- Closes the foot of a cylindrical liquid-soap bottle that stands on a wet counter.
- Datum: the lower edge of the bottle's wall, a stainless 304 tube, 67.0 mm outside and 65.8 mm inside, cut square. Up is positive.
- The counter lies at −2.1 mm. Four self-adhesive rubber pads, 9 mm across and 3 mm thick, stand on it, on a 52 mm circle. This part rests on them.
- Apart from the pads, nothing may come within 1 mm of the counter.
- The pump's suction tube ends at +5.5 mm and needs about 4 mm free below it.
- The joint to the tube must be soap-tight, with no crevice inside that holds soap.
- Load: a 100 N push on the pump, up to 11 mm off its axis, which puts at most 46 N on one pad.
- 100,000 a year.

The joint decides the shape. A cup pushed into the tube would leave a lap that soap creeps into. So the part has a flat rim, 67 mm across, that lies under the tube's edge, and a laser can weld right through from outside.

It is 0.6 mm stainless 304, the same steel and thickness as the wall, so both sides of the weld melt alike. It is blanked, embossed and trimmed.

The floor is raised by 1.5 mm over a 60 degree step. The step's curve starts at the tube's 65.8 mm bore and centres the part for welding. Underneath, the raised floor leaves a flat recess 1.5 mm deep, which takes half of each pad. The rim then stands 1.5 mm off the counter, above the 1 mm asked. The wetted floor lies at +1.5 mm, 4 mm below the suction tube.

CAD program (FreeCAD, mm):

```python
"""Base. Origin under its flat rim, on which the body stands. The raised floor centres it, and leaves no lap for soap to lie in."""

from math import radians, sin, tan
import FreeCAD as App
import Part
from FreeCAD import Vector

BODY_D = 67
BASE_Z = 1.5
PAD_T = 3
SHEET = 0.6
STEP_ANGLE = 60
BODY_BORE = BODY_D - 2 * SHEET
NECK_H = 10.2


def section(*corners):
    """Half a section through the axis, from corners (diameter, z); a third figure rounds the corner."""
    points = [Vector(c[0] / 2, 0, c[1]) for c in corners]
    edges = []
    start = points[0]
    for i in range(1, len(corners)):
        point = points[i]
        if len(corners[i]) == 3:
            radius = corners[i][2]
            back = (points[i - 1] - point).normalize()
            ahead = (points[(i + 1) % len(points)] - point).normalize()
            half_angle = back.getAngle(ahead) / 2
            length = radius / tan(half_angle)
            arc_start = point + back * length
            arc_mid = point + (back + ahead).normalize() * (radius / sin(half_angle) - radius)
            arc_end = point + ahead * length
            edges.append(Part.LineSegment(start, arc_start).toShape())
            edges.append(Part.Arc(arc_start, arc_mid, arc_end).toShape())
            start = arc_end
        else:
            edges.append(Part.LineSegment(start, point).toShape())
            start = point
    edges.append(Part.LineSegment(start, points[0]).toShape())
    return Part.Face(Part.Wire(edges))


def base_form(inset=0, d=BODY_D):
    """What lies under the base's wetted face out to diameter d, or with an inset under its lower face."""
    rim, step = SHEET - inset, PAD_T - BASE_Z
    foot_d = BODY_BORE - 2 * (SHEET + inset) * tan(radians(STEP_ANGLE / 2))
    floor_d = foot_d - 2 * step / tan(radians(STEP_ANGLE))
    half = section((0, -NECK_H), (d, -NECK_H), (d, rim), (foot_d, rim, SHEET + inset), (floor_d, rim + step, SHEET + rim), (0, rim + step))
    return half.revolve(Vector(0, 0, 0), Vector(0, 0, 1), 360)


base = base_form().cut(base_form(SHEET))

result = base
Part.show(result)
```
